This part is the frame and air cylinder of a small two-jaw gripper. Datum: centre of the rear shoulder, x backwards, y across the jaws, z along their pins.

- Clamp: 10 h9 shank to x = 15, with an M5 air fitting in its end.
- Two opposed 11.9 mm pistons on a y axis at x = −18, in a 12 mm bore; 8 bar between them. Seal lips are 12.6 mm free.
- Two 8 mm thick jaws on 3 m6 pins, 14 mm long, at x = −35, y = ±10.2. They stop open on surfaces at y = ±15, just ahead of the bore, and past shut on a face at x = −28. Pin load 500 N.
- M5 screws at x = −4, y = ±8; another passes through a 6 mm hole at x = −32, y = 0, inside a 9 mm pressed bush 13 mm long.
- A 4 mm round switch beside the bore.
- Nothing ahead of x = −52.
- Oily shop air; 1,500 a year.

The stops at y = ±15 suit a 30 mm round bar, so I turn the body and shank from 6061-T6 and mill two flats 15 mm apart. That leaves 1.5 mm beside the bore, where 8 bar gives only 0.8 × 6 / 1.5 = 3.2 MPa.

An 8.2 mm slot gives the jaws 0.2 mm of play between 3.4 mm cheeks. Its floor is the x = −28 stop.

The bore breaks out through a round side, so its rim is uneven, lowest at y = 13.5. I open each mouth to 13 mm down to y = 13.4 and start a 20° cone there, which meets the seal lip all round.

The air drilling is 2.5 mm and enters midway between the pistons. The switch sits in an undercut channel, 1.4 mm of wall from the bore.

Black anodising resists wear and oil. The pin seats, reamed to 2.99 mm, and the bush seat are plugged for it to keep their press fits. The coat adds 0.01 to 0.02 mm to the shank's diameter, so a shank turned to 10 mm would end that much over h9. I turn it to 9.97 mm, and it ends at 9.98 to 9.99 mm, within h9's 9.964 to 10 mm.

The model, in CadQuery:

```python
"""Body."""

import math

import cadquery as cq

EDGE = 0.3  # chamfer on milled edges and hole mouths
BODY_D = 30
BODY_T = 15
BODY_L = 47
NOSE_R = 33
NOSE_CHAMFER = 0.5
SHANK_D = 10  # for a 10 mm end-of-arm tooling clamp
SHANK_UNDER = 0.03  # turned this much under, to lie within h9 when anodised
SHANK_L = 15
SHANK_CHAMFER = 0.7
M5 = 5
M5_CORE = 4.2
PORT_THREAD_L = 6  # M5 air port, sealed on the shank's end face
PORT_DRILL_L = 8.5
AIRWAY_D = 2.5
MOUNT_X, MOUNT_PITCH = -4, 16
CENTRE_X, CENTRE_D = -32, 6
SENSOR_X, SENSOR_Z = -10, 5.2
SENSOR_D, SENSOR_MOUTH = 4.2, 3.4  # C-slot for a 4 mm round cylinder switch
BORE_X, BORE_D = -18, 12
MOUTH_D = 13  # clears a seal's free lip
MOUTH_Y = 13.4  # the lead-in cone starts under the rim's lowest point, so it meets the lip all round
LEAD_ANGLE = 20  # a side, for the seals' lips
SLOT_W = 8.2
SLOT_FLOOR_X = -28  # the jaws' overtravel stop
PIVOT_X, PIVOT_Y = -35, 10.2
MOUNTS = [(MOUNT_X, side * MOUNT_PITCH / 2) for side in (1, -1)]
PIVOTS = [(PIVOT_X, side * PIVOT_Y) for side in (1, -1)]
PIN_SEAT_D = 2.99  # 3 N6, plugged for anodising: the pin is 0.006 to 0.018 tight in both cheeks
SPACER_SEAT_D, SPACER_L = 9, 13  # H7, plugged for anodising

# Turned bar
body = cq.Workplane("YZ").circle(BODY_D / 2).extrude(-BODY_L - 1).edges(">X").chamfer(EDGE)

# Arched nose with broken corners
plan = (
    cq.Sketch()
    .push([(-BODY_L, 0)])
    .rect(2 * BODY_L, BODY_D + 2)
    .reset()
    .push([(NOSE_R - BODY_L, 0)])
    .circle(NOSE_R, mode="i")
    .reset()
)
nose = cq.Workplane("XY", origin=(0, 0, -BODY_D)).placeSketch(plan).extrude(2 * BODY_D)
body = body.intersect(nose).edges("%BSPLINE").chamfer(NOSE_CHAMFER)

# Two flats
slab = (
    cq.Workplane("XY", origin=(0, 0, -BODY_T / 2))
    .placeSketch(plan)
    .extrude(BODY_T)
    .edges("%CIRCLE")
    .chamfer(NOSE_CHAMFER)
    .edges("|Y")
    .chamfer(EDGE)
)
section = (
    cq.Sketch()
    .circle(BODY_D / 2)
    .rect(2 * BODY_D, BODY_T, mode="i")
    .vertices(">Y or <Y")
    .chamfer(EDGE)
    .reset()
)
body = body.intersect(slab).intersect(
    cq.Workplane("YZ", origin=(-2 * BODY_L, 0, 0)).placeSketch(section).extrude(4 * BODY_L)
)

# Cylinder bore, with a lead-in for the seals at each end
lead_y = MOUTH_Y - (MOUTH_D - BORE_D) / 2 / math.tan(math.radians(LEAD_ANGLE))
bore = (
    cq.Workplane("XY", origin=(BORE_X, 0, 0))
    .polyline(
        [
            (0, -BODY_D),
            (MOUTH_D / 2, -BODY_D),
            (MOUTH_D / 2, -MOUTH_Y),
            (BORE_D / 2, -lead_y),
            (BORE_D / 2, lead_y),
            (MOUTH_D / 2, MOUTH_Y),
            (MOUTH_D / 2, BODY_D),
            (0, BODY_D),
        ]
    )
    .close()
    .revolve(360, (0, 0), (0, 1))
)
body = body.cut(bore)

# Shank, air port and airway
shank = (
    cq.Workplane("YZ")
    .circle((SHANK_D - SHANK_UNDER) / 2)
    .extrude(SHANK_L)
    .faces(">X")
    .chamfer(SHANK_CHAMFER)
)
port = cq.Workplane("YZ", origin=(SHANK_L, 0, 0))
airway = cq.Workplane("YZ", origin=(SHANK_L - PORT_DRILL_L, 0, 0))
body = (
    body.union(shank)
    .copyWorkplane(port)
    .cskHole(M5, M5 + 2 * EDGE, 90, PORT_THREAD_L)
    .copyWorkplane(port)
    .hole(M5_CORE, PORT_DRILL_L)
    .copyWorkplane(airway)
    .cskHole(AIRWAY_D, M5_CORE, 140, SHANK_L - PORT_DRILL_L - BORE_X)
)

# Jaw slot
body = body.cut(
    cq.Workplane("XY")
    .box(BODY_L, 2 * BODY_D, SLOT_W, centered=(False, True, True))
    .translate((SLOT_FLOOR_X - BODY_L, 0, 0))
)

# Sensor slot with chamfered lips
sensor = cq.Workplane("XZ", origin=(SENSOR_X, BODY_D, 0))
sensor_bore = sensor.center(0, SENSOR_Z).circle(SENSOR_D / 2).extrude(2 * BODY_D)
sensor_mouth = (
    cq.Workplane("XZ", origin=(SENSOR_X, BODY_D, 0))
    .polyline(
        [
            (-SENSOR_MOUTH / 2, SENSOR_Z),
            (SENSOR_MOUTH / 2, SENSOR_Z),
            (SENSOR_MOUTH / 2, BODY_T / 2 - EDGE),
            (SENSOR_MOUTH / 2 + 2 * EDGE, BODY_T / 2 + EDGE),
            (-SENSOR_MOUTH / 2 - 2 * EDGE, BODY_T / 2 + EDGE),
            (-SENSOR_MOUTH / 2, BODY_T / 2 - EDGE),
        ]
    )
    .close()
    .extrude(2 * BODY_D)
)
body = body.cut(sensor_bore).cut(sensor_mouth)

# Mounting holes, centre hole and pin seats, chamfered on both flats
top = cq.Workplane(cq.Plane((0, 0, BODY_T / 2), (1, 0, 0), (0, 0, 1)))
bottom = cq.Workplane(cq.Plane((0, 0, -BODY_T / 2), (1, 0, 0), (0, 0, -1)))
for flat in (top, bottom):
    for places, d in ((MOUNTS, M5), ([(CENTRE_X, 0)], CENTRE_D), (PIVOTS, PIN_SEAT_D)):
        body = body.copyWorkplane(flat).pushPoints(places).cskHole(d, d + 2 * EDGE, 90, BODY_T)

# Seat for the pressed bush, from the -z flat to a shoulder in the +z cheek
body = (
    body.copyWorkplane(bottom)
    .pushPoints([(CENTRE_X, 0)])
    .cskHole(SPACER_SEAT_D, SPACER_SEAT_D + 2 * EDGE, 90, SPACER_L)
)

result = body
```
